This part closes the top of an unmanned aircraft's body and gives the wing a flat seat. One per aircraft.

Measure from the centreline, and aft from the front face of the front frame. Three frames support it from below, at 0–12, 229–235 and 307–316 mm. The body's sides stand about 137 mm out at the front and about 102 mm at the back, where the body ends at 316 mm. Their flat top edge begins 21 mm ahead of the datum.

Four M6 wing screws pass at 76 mm to each side, at 6 and 258.6 mm aft. The front pair goes on into the frame; the rear pair must find its thread here. At the rear the body pushes up on the wing with about 370 N at 3 g, and about 1 kN in a hard landing.

With the wing off, these must be reached through it: an avionics tray of 204 × 160 mm, which lies at 15–175 mm, between the first two frames; a servo 55 mm long, centred at 272 mm; the engine's four nuts, on the front of the third frame and 30 mm to each side; and the fuel hoses between the last two frames. Petrol vapour is possible.

A flat seat with two large openings suits a laser-cut plate. I choose 6 mm birch plywood, glued to all three frames and both sides, so that it also ties the body's open top together.

The front opening is 210 × 173 mm and lets the tray out with 3 mm on each side. The tray's front 31 mm lie under the plate, so it is first drawn 38 mm aft and then lifted. The rear one is 110 × 62 mm, which clears the servo and leaves room for fingers. The engine's nuts stand about 8 mm off the third frame, and the plate covers the last 5 mm of that, so they are held with a cranked ring spanner. Between them a bridge 21 mm wide lies over the middle frame. Corner radii of 8 and 10 mm keep cracks from starting there.

All four screw holes are 7.5 mm. The rear pair takes M6 tee nuts pressed in from below; they bear on the wood when the screws pull. The push of up to 1 kN goes through the plate's face into the wing, not through the threads.

Paint seals what shows, with the glue faces masked.

The part in CadQuery (millimetres):

```python
"""Wing saddle. x runs to port from the centreline, y aft from the body's nose, z up from its keel.
The brief's datum lies at y = 889, and the wing's seat at z = 226."""

import math
import cadquery as cq

INCIDENCE = 2
BOND = 0.1
GAP = 0.5
PLY, THICK_PLY, HEAVY_PLY, BEAM_PLY = 3, 6, 9, 12
POD_WALL, POD_END, SADDLE, POD_HALF = 1.6, 1205, 226, 140
DRAFT = 2  # keel and crown fall away to the sides
POD = [(0, 5, 76, 86, 81, 2, 2), (3, 18, 64, 100, 81, 2.1, 2), (12, 36, 50, 122, 82, 2.3, 2), (35, 62, 32, 156, 84, 2.8, 2),
       (75, 90, 14, 196, 87, 3.5, 2.05), (125, 111, 4, 231, 92, 4.3, 2.1), (190, 127, 0, 260, 97, 5.1, 2.25), (270, 136, 0, 279, 100, 5.7, 2.4),
       (370, POD_HALF, 0, 285, 100, 6, 2.5), (500, POD_HALF, 0, 280, 100, 6, 2.6), (620, POD_HALF, 0, 274, 100, 6, 2.7),
       (730, POD_HALF, 0, 272, 100, 6, 3), (800, POD_HALF, 0, 273, 100, 6, 4.8), (872, POD_HALF, 0, 279, 100, 6, 9),
       (1050, POD_HALF, 0, 268, 100, 6, 5.5), (1130, POD_HALF, 0, 256, 100, 6, 4.8), (POD_END + 30, 138, 0, 236, 100, 6, 4)]
WING_FRAME = 889
WING_BOLT_X = 76
BOLT_FROM_WEB = 22.5
SKIN = 1
WING_Y = 794
CHORD = 420
NOTCH_Y = 75
CENTRE_REAR = 329.5


def sin(a):
    return math.sin(math.radians(a))


def cos(a):
    return math.cos(math.radians(a))


def tan(a):
    return math.tan(math.radians(a))


def solve(f, low, high):
    """Where the rising function f passes zero."""
    for _ in range(32):
        mid = (low + high) / 2
        low, high = (mid, high) if f(mid) < 0 else (low, mid)
    return mid


def steps(a, b, count):
    return [a + (b - a) * k / count for k in range(count + 1)]


def point(place, *p):
    return cq.Vector(*(place * cq.Location(cq.Vector(*p))).toTuple()[0])


def row_at(rows, y):
    """The row at station y, on curves that pass through the given rows and never overshoot them."""
    k = max([0] + [i for i in range(len(rows) - 1) if rows[i][0] <= y])
    rate = lambda i, j: (rows[i + 1][j] - rows[i][j]) / (rows[i + 1][0] - rows[i][0])

    def slope(i, j):
        if i in (0, len(rows) - 1):
            return rate(min(i, len(rows) - 2), j)
        p, q = rate(i - 1, j), rate(i, j)
        return 2 * p * q / (p + q) if p * q > 0 else 0

    h = rows[k + 1][0] - rows[k][0]
    t = (y - rows[k][0]) / h
    return [(1 + 2 * t) * (1 - t) ** 2 * rows[k][j] + t * (1 - t) ** 2 * h * slope(k, j) + t * t * (3 - 2 * t) * rows[k + 1][j]
            + t * t * (t - 1) * h * slope(k + 1, j) for j in range(1, len(rows[0]))]


class Hull:
    """A smooth body along y through rows. Round a section, angle 0 is the port side and 90 the crown."""

    def __init__(self, rows, draft=0):
        self.rows, self.lean = rows, tan(draft)

    def outer(self, y, angle):
        half, keel, crown, mid, below, above = row_at(self.rows, y)
        high, n = (crown - mid, above) if sin(angle) > 0 else (mid - keel, below)
        r = (abs(cos(angle)) ** n + abs(sin(angle)) ** n) ** (-1 / n)
        x = half * r * cos(angle)
        return cq.Vector(x, y, mid + (high - abs(x) * self.lean) * r * sin(angle))

    def normal(self, y, angle):
        return (self.outer(y + 0.1, angle) - self.outer(y - 0.1, angle)).cross(self.outer(y, angle + 0.2) - self.outer(y, angle - 0.2)).normalized()

    def point(self, y, angle, wall=0):
        """The point at station y that lies wall inside the surface."""
        n = self.normal(y, angle)
        return self.outer(y, angle) - cq.Vector(n.x, 0, n.z) * (wall / (1 - n.y ** 2))

    def angle(self, y, z, wall=0):
        return solve(lambda a: self.point(y, a, wall).z - z, -88, 88)

    def half(self, y, z, wall=0):
        return self.point(y, self.angle(y, z, wall), wall).x


POD_HULL = Hull(POD, DRAFT)
WING_ON_POD = cq.Location((0, WING_Y, SADDLE + (SKIN + CHORD * tan(INCIDENCE)) * cos(INCIDENCE)), (1, 0, 0), -INCIDENCE)
INSIDE, POD_STEP = POD_WALL + 1.5 * BOND, WING_Y + NOTCH_Y - 1


def window(x0, x1, y0, y1, r):
    """A rounded opening, as a block to cut from the plate."""
    return (cq.Workplane("XY", origin=((x0 + x1) / 2, (y0 + y1) / 2, SADDLE - THICK_PLY / 2))
            .box(abs(x1 - x0), y1 - y0, 2 * THICK_PLY)
            .edges("|Z").fillet(r))


def pair(x, y):
    return [(x, y), (-x, y)]


def plan_outline(plane, y0, y1, z):
    """The pod's inside from y0 to y1 at height z, drawn on the workplane."""
    side = [(POD_HULL.half(y, z, INSIDE), y) for y in steps(y0, y1, 12)]
    other = [(-x, y) for x, y in reversed(side)]
    knots = [float(k) for k in range(len(side))]
    return (plane.spline(side, parameters=knots)
            .lineTo(*other[0])
            .spline(other, parameters=knots)
            .close())


def on_web(y, z):
    """The station at which a face of a web, at y in the wing, passes the height z."""
    face = point(WING_ON_POD, 0, y, 0)
    return face.y + (z - face.z) * tan(INCIDENCE)


BOLT_PLATE_Z = SADDLE + SKIN + BOND
WING_BOLT_Y = [WING_FRAME + BEAM_PLY / 2, on_web(CENTRE_REAR + PLY / 2, BOLT_PLATE_Z + HEAVY_PLY) + BOND / 2 + BOLT_FROM_WEB]
WING_BOLTS = [p for y in WING_BOLT_Y for p in pair(WING_BOLT_X, y)]

plate = (
    plan_outline(cq.Workplane("XY", origin=(0, 0, SADDLE - THICK_PLY)), POD_STEP + 2, POD_END, SADDLE - GAP)
    .pushPoints(WING_BOLTS).circle(7.5 / 2)
    .extrude(THICK_PLY)
    .cut(window(-105, 105, 935, 1108, 8))  # the tray lifts out here
    .cut(window(-55, 55, 1129, 1191, 10))  # the throttle servo, the engine's nuts and the fuel hoses are reached here
)

result = plate
```
